- Elastic layer between two laminated springs, at the little-toe side of a prosthetic foot.
- Datum: foot's centre line at the rear edge of the toe cap; x outward, y rearward, in mm.
- Faces: two parallel flats, 0.5 apart ahead of y 0. Behind that the upper spring starts to rise; the lower one stays flat to y 15.
- Toe outline: x 3.5 to 30.6 at the rear, curving in to a tip at y −43.
- Slot between the toes, to be kept free: 7 wide from y 0 to 7, then narrowing to 3 at y 19.
- A 4 mm dowel passes through at x 19, y −16.
- The upper spring is glued only ahead of y −21. Behind that it just bears on the layer.
- A tight lashing round both springs, from y −11 to −1, takes most of the 2.5 kN that heel strike pulls on the two toes.
- Outdoors, in the wet and in salt water, and sweat; 2,000 a year.

The layer has to even out pressure between two stiff laminates and give a little as they bend, so it is polyurethane rubber. It must be the polyether kind, as lasting wet breaks the polyester kind down. The gap sets it at 0.5 mm. A flat outline at this volume suits sheet cut on a steel-rule die, with the dowel hole cut in the same stroke.

The pad runs back to y 15, as far as the lower spring is flat, so the upper spring rolls down onto rubber and not onto bare laminate. Its outer edge stops at x 29.5, about 1 mm inside the toe's widest part. Further forward it follows the toe's outline. The dowel hole is 4.1 mm, so the pad drops over the pin. It can still turn about that one pin, so its inner edge is lined up with the toe's before the glue sets.

The part in CadQuery (millimetres):

```python
"""Lateral toe pad."""

from math import radians, tan
import cadquery as cq

SLOT = 3
DOWEL_HOLE = 4.1
BOND, PAD_END = 0.5, 15  # the elastic layer between the springs
TOE_DOWEL_X, TOE_DOWEL_Y = 19, -16
TOE_GAP, TOE_HALF, TOE_ROOT = 7, 31.5, 3  # the trimmed outline starts TOE_ROOT behind the mouth
GAP_DRAFT = 0.6  # lets the caps leave their moulds
FLARE_FROM, FLARE_TO, FLARE_R = 7, 19, 12
LITTLE_L, LITTLE_TIP, LITTLE_SWEEP, LITTLE_R, INNER_R = 43, 12, 58, 8, 1  # the lateral toe
PAD_HALF = 29.5


def inner(y):
    return TOE_GAP / 2 + (TOE_ROOT - y) * tan(radians(GAP_DRAFT)), y


def upright(x, y):
    """Selects the upright edge at a corner of the outline."""
    return cq.selectors.NearestToPointSelector((x, y, BOND / 2))


# the slot's wide mouth narrows from TOE_GAP to SLOT; the pad ends part of the way along
flare_slope = (TOE_GAP - SLOT) / 2 / (FLARE_TO - FLARE_FROM)
flare_end = TOE_GAP / 2 - (PAD_END - FLARE_FROM) * flare_slope

pad = (
    cq.Workplane("XY")
    .moveTo(TOE_HALF, TOE_ROOT)
    .radiusArc((LITTLE_TIP, -LITTLE_L), LITTLE_SWEEP)
    .lineTo(*inner(-LITTLE_L))
    .lineTo(*inner(TOE_ROOT))
    .lineTo(TOE_GAP / 2, FLARE_FROM)
    .lineTo(flare_end, PAD_END)
    .lineTo(TOE_HALF, PAD_END)
    .close()
    .extrude(BOND)
)

# round the corners
pad = pad.edges(upright(LITTLE_TIP, -LITTLE_L)).fillet(LITTLE_R)
pad = pad.edges(upright(*inner(-LITTLE_L))).fillet(INNER_R)
pad = pad.edges(upright(TOE_GAP / 2, FLARE_FROM)).fillet(FLARE_R)

# trim the outer side straight
pad = pad.intersect(
    cq.Workplane("XY").box(PAD_HALF, 3 * LITTLE_L, BOND, centered=(False, True, False))
)

# dowel hole
pad = (
    pad.faces(">Z")
    .workplane(origin=(TOE_DOWEL_X, TOE_DOWEL_Y, 0))
    .hole(DOWEL_HOLE)
)

result = pad
```
